In a robot's wrist a cross shaft takes its drive from a mitre gear and passes it to a belt pulley. This part holds the shaft's two bearings and goes in and out of the wrist casting as a unit.

- Datum: the mitre gears' apex, heights along the shaft.
- The casting has a 56 mm bore up to height 72, a flat seat there with four M5 threads on a 67 mm circle, and an 82 mm counterbore above it.
- The gear's hub ends at height 42. The pulley starts at 136, and its belt runs at 154.
- Both bearings are 6004 (20 × 42 × 12). Between them the shaft is 25 mm thick.
- The gear side is full of grease and the belt side must stay dry. The shaft seal is 25 × 37 × 5.
- Peak torque is 29 N m, with about 1.2 kN of belt pull across the shaft.
- 20 needed yearly.

The belt's height is given, and it lies 82 mm above the seat. If the sleeve ended at its flange, the pulley would hang about 78 mm beyond the last bearing. So I carry the sleeve on to height 136, right under the pulley. The bearings' centres then lie 82 mm apart and the belt only 24 mm beyond the upper one, which sees about 1,200 × 106 / 82 = 1.6 kN.

The nose is 55.94 mm for the 56 bore. A 79 mm flange, 10 mm thick, sits on the casting, and its screw heads are sunk flush. The tail is 50 mm, which leaves a 4 mm wall round the bearing.

The seal's pocket lies behind the lower bearing, where it holds the grease back before it runs up the sleeve. The nose has 0.06 mm of play in its bore, so the flange is set on the casting with liquid gasket, which closes the way round the outside.

All of this is round, so it is turned from C45 bar and the four screw holes are then drilled on the mill.

The model, in OpenSCAD:

```openscad
// Long cartridge.

$fn = 96;
eps = 0.01;

M5_CLEAR = 5.5;
LEAD_IN = 0.8;
EDGE = 0.5;
PLAY = 0.06;  // off the shaft of a pilot or running fit
SNUG = 0.01;  // on a ground shaft that carries bearings and hubs, and off a turned seat of an outer ring
BEARING_6004 = [20, 42, 12];  // bore, outside, width
SHAFT_SEAL = [25, 37, 5];
CARTRIDGE_D = 56;
CARTRIDGE_FLANGE_D = 79;
CARTRIDGE_TAIL_D = 50;
CARTRIDGE_SCREWS_D = 67;
CARTRIDGE_SCREW_COUNT = 4;
CARTRIDGE_NOSE = 42;
CARTRIDGE_SEAT = 72;
CARTRIDGE_FLANGE = 10;
CARTRIDGE_GRIP = 4.5;
SCREW_HEAD_D = 9.2;
B_CAP_TOP = 136;

CARTRIDGE_BACK = CARTRIDGE_SEAT + CARTRIDGE_FLANGE;
CARTRIDGE_TAIL_R = (CARTRIDGE_TAIL_D + SNUG) / 2;

// Evenly spaced places on a bolt circle.
module ring(d, count) {
    for (k = [0 : count - 1])
        rotate([0, 0, 180 / count + 360 * k / count])
            translate([d / 2, 0, 0])
                children();
}

// A flanged sleeve with a ball bearing's seat at each end, and one for a shaft seal behind the first.
module sleeve_section() {
    start = CARTRIDGE_NOSE;
    end = B_CAP_TOP;
    bore = (BEARING_6004[1] - SNUG) / 2;
    width = BEARING_6004[2];
    nose = (CARTRIDGE_D - PLAY) / 2;
    flange = CARTRIDGE_FLANGE_D / 2;
    shoulder = BEARING_6004[1] / 2 - 2.5;
    seal = start + width + 1 + SHAFT_SEAL[2];

    polygon([
        // nose
        [bore, start + EDGE],
        [bore + EDGE, start],
        [nose - LEAD_IN, start],
        [nose, start + LEAD_IN],
        [nose, CARTRIDGE_SEAT],
        // flange
        [flange, CARTRIDGE_SEAT],
        [flange, CARTRIDGE_BACK - EDGE],
        [flange - EDGE, CARTRIDGE_BACK],
        // tail
        [CARTRIDGE_D / 2, CARTRIDGE_BACK],
        [CARTRIDGE_D / 2, CARTRIDGE_BACK + 1],
        [CARTRIDGE_TAIL_R, CARTRIDGE_BACK + 1],
        [CARTRIDGE_TAIL_R, end - LEAD_IN],
        [CARTRIDGE_TAIL_R - LEAD_IN, end],
        // bore, from the tail back to the nose
        [bore + EDGE, end],
        [bore, end - EDGE],
        [bore, end - width],
        [shoulder, end - width],
        [shoulder, end - width - 2],
        [shoulder - 1, end - width - 2],
        [shoulder - 1, seal],
        [shoulder, seal],
        [shoulder, start + width],
        [bore, start + width]
    ]);
}

// A clearance hole through the flange, counterbored for the screw's head.
module sleeve_cut() {
    translate([0, 0, CARTRIDGE_SEAT - eps])
        cylinder(d = M5_CLEAR, h = CARTRIDGE_FLANGE + 2 * eps);
    translate([0, 0, CARTRIDGE_SEAT + CARTRIDGE_GRIP])
        cylinder(d = SCREW_HEAD_D, h = CARTRIDGE_FLANGE - CARTRIDGE_GRIP + eps);
}

module long_cartridge() {
    difference() {
        rotate_extrude()
            sleeve_section();
        ring(CARTRIDGE_SCREWS_D, CARTRIDGE_SCREW_COUNT)
            sleeve_cut();
    }
}

long_cartridge();
```
